- Closes the rear of a robot shoulder joint and cools the motor's drive electronics.
- Housing mouth: outside 208 mm, bore 196 mm, 15 mm deep. Six radial holes for M3 screws lie 5 mm in from the mouth, at 40°, 90°, 150°, 210°, 270° and 330°.
- Electronics inside, within Ø122 mm, stand out of the mouth by 10 mm.
- A metal block of 60 × 12 mm brings their heat to the cap. It is bonded there, centred 28 mm from the axis toward 90°.
- The cap may stand out 20 mm at most, because it swings past stacked goods and people. No sharp edges.
- Dust and splashes: IP54.
- It comes off for service. Two notches in the edge of the housing's mouth, 8 mm wide and 2 mm deep, at 90° and 270°, take a lever.
- Yearly need: 600.

Heat and a round seal both point to turned aluminium, so the cap is 6061, finished on the mill. It stands out 16 mm with an 11 mm edge radius. The roof is 5 mm thick, which leaves 11 mm inside for the electronics' 10.

A spigot of 195.9 mm enters the mouth by 14 mm. Its O-ring groove lies deeper in than the screws, and the M3 threads end blind in a rim 9 mm thick. So no screw hole opens a leak. One thread stands 10° off its place, as the housing's hole does, and the cap fits one way only.

A pocket 1 mm deep, 68 × 12.2 mm, locates the heat block. Eleven grooves, 4 mm wide and 2 mm deep, cross the outer face and add about 6,300 mm² of cooling surface, over a fifth of the flat face. Where a groove crosses the pocket, 2 mm of metal remains. Cut square, the grooves would have sharp outer edges, which the brief forbids on a cap that swings past people. So these edges are bevelled by 0.5 mm, out to the grooves' ends, which costs about 1,100 mm² of cooling surface.

The model, in CadQuery:

```python
"""Shoulder cap. z = 0 is the housing's nose: the mouth lies at z = -196, and the cap stands out of it toward -z.
Angles run from +x toward +y, which is clockwise as seen from outside."""

import math
import cadquery as cq

THREAD = {3: 0.5, 4: 0.7, 5: 0.8, 6: 1, 8: 1.25, 10: 1.5, 16: 2}
LEAD_IN = 0.5
SLIP = 0.1                              # play of a pilot, on the diameter

row = 28                                # where the transistors lie
block = (60, 12)                        # section of the heat block over them

rear_d = 208
length = 196
wall = 8
cap = 16
edge = 11
grooves = (11, 10, 4, -18)              # count, pitch, width, first

CAP_SPIGOT, CAP_WALL, CAP_SCREW_IN, CAP_SCREWS, GROOVE_DEPTH = 14, 5, 5, 6, 2
CAP_RIM, CAP_THREAD = 9, 5.5            # the screws end blind in the rim, outside the seal
CORD_AT = 10.5
CORD_GROOVE = (2.8, 1.5)
CAP_CLOCK = 10
BLOCK_SEAT, BLOCK_PLAY, BLOCK_CORNER = 1, 0.2, 4        # the heat block's pocket
GROOVE_BEVEL, BEVEL_PLAY = 0.5, 0.05    # the bevel's cutter starts this far inside the groove, and stays as far off its floor

rear_bore = rear_d - 2 * (wall - 2)
z_crown = CAP_WALL - length - cap       # inside of the cap
face = -length - cap                    # outside of the cap


def tap_drill(m):
    return round(m - THREAD[m] + 0.01, 1)


def blind_depth(m, depth):
    return depth + 3 * THREAD[m]


def tap(m, depth):
    """A blind thread with its drilled run-out."""
    core, deep = tap_drill(m), blind_depth(m, depth)
    return (
        cq.Workplane("XY", origin=(rear_bore / 2, 0, CAP_SCREW_IN - length))
        .polyline([(0, 0), (0, m / 2), (-depth, m / 2), (-depth, core / 2), (-deep, core / 2), (-deep - 0.3 * core, 0)])
        .close()
        .revolve(360, (0, 0, 0), (1, 0, 0))
    )


def cap_profile():
    z, spigot, inner, rim = -length, (rear_bore - SLIP) / 2, rear_bore / 2 - CAP_WALL, rear_bore / 2 - CAP_RIM
    step, top, outer = z + CAP_SCREW_IN + 3.5, z + CAP_SPIGOT, rear_d / 2
    return (
        cq.Workplane("XZ")
        .moveTo(0, z_crown)
        .lineTo(rim - 2, z_crown)
        .tangentArcPoint((2, 2))
        .lineTo(rim, step - LEAD_IN)
        .lineTo(rim + LEAD_IN, step)
        .lineTo(inner, step)
        .lineTo(inner, top - LEAD_IN)
        .lineTo(inner + LEAD_IN, top)
        .lineTo(spigot - LEAD_IN, top)
        .lineTo(spigot, top - LEAD_IN)
        .lineTo(spigot, z)
        .lineTo(outer - LEAD_IN, z)
        .lineTo(outer, z - LEAD_IN)
        .lineTo(outer, face + edge)
        .tangentArcPoint((-edge, -edge))
        .lineTo(0, face)
        .close()
    )


def groove_lines():
    count, pitch, _, first = grooves
    return [first + k * pitch for k in range(count)]


def skin_y(x, deep):
    """Half the cap's width at x, this deep under its outer face: there the edge is round."""
    return math.sqrt((rear_d / 2 - edge + math.sqrt(deep * (2 * edge - deep))) ** 2 - x ** 2)


def bevel_section(x):
    """(y, z) of the cutter that bevels a groove's wall at x. It follows the round edge in chords, until the groove is only 0.1 deep."""
    low = GROOVE_BEVEL + BEVEL_PLAY
    last = GROOVE_DEPTH - low - BEVEL_PLAY
    half = [(skin_y(x, 0.05), face + low), *((skin_y(x, deep), face + deep + low) for deep in (0.6, last)), (rear_d / 2, face + last + low), (rear_d / 2, face - 1)]
    return half + [(-y, z) for y, z in half[::-1]]


cover = cap_profile().revolve(360, (0, 0, 0), (0, 1, 0))

cord_bore = rear_bore - SLIP - 2 * CORD_GROOVE[1]
cover = cover.cut(
    cq.Workplane("XY", origin=(0, 0, CORD_AT - length - CORD_GROOVE[0] / 2))
    .circle(rear_d / 2)
    .circle(cord_bore / 2)
    .extrude(CORD_GROOVE[0])
)

cover = cover.cut(
    cq.Workplane("XY", origin=(0, 0, face))
    .pushPoints([(x, 0) for x in groove_lines()])
    .rect(grooves[2], rear_d)
    .extrude(GROOVE_DEPTH)
)
for x in groove_lines():
    for way in (-1, 1):     # both walls; the cutter leaves the groove at 45 degrees
        side = x + way * grooves[2] / 2
        start = side - way * BEVEL_PLAY
        section = cq.Wire.makePolygon([cq.Vector(start, y, z) for y, z in bevel_section(side)], close=True)
        cover = cover.cut(cq.Solid.extrudeLinear(section, [], cq.Vector(way, 0, -1).normalized() * 2))

cover = cover.cut(
    cq.Workplane("XY", origin=(0, row, z_crown))
    .rect(block[0] + 2 * BLOCK_CORNER, block[1] + BLOCK_PLAY)
    .extrude(-BLOCK_SEAT)
    .edges("|Z")
    .fillet(BLOCK_CORNER)
)

screw = tap(3, CAP_THREAD)
for k in range(CAP_SCREWS):
    angle = 360 * (k + 0.5) / CAP_SCREWS + (CAP_CLOCK if k == 0 else 0)
    cover = cover.cut(screw.rotate((0, 0, 0), (0, 0, 1), angle))

result = cover
```
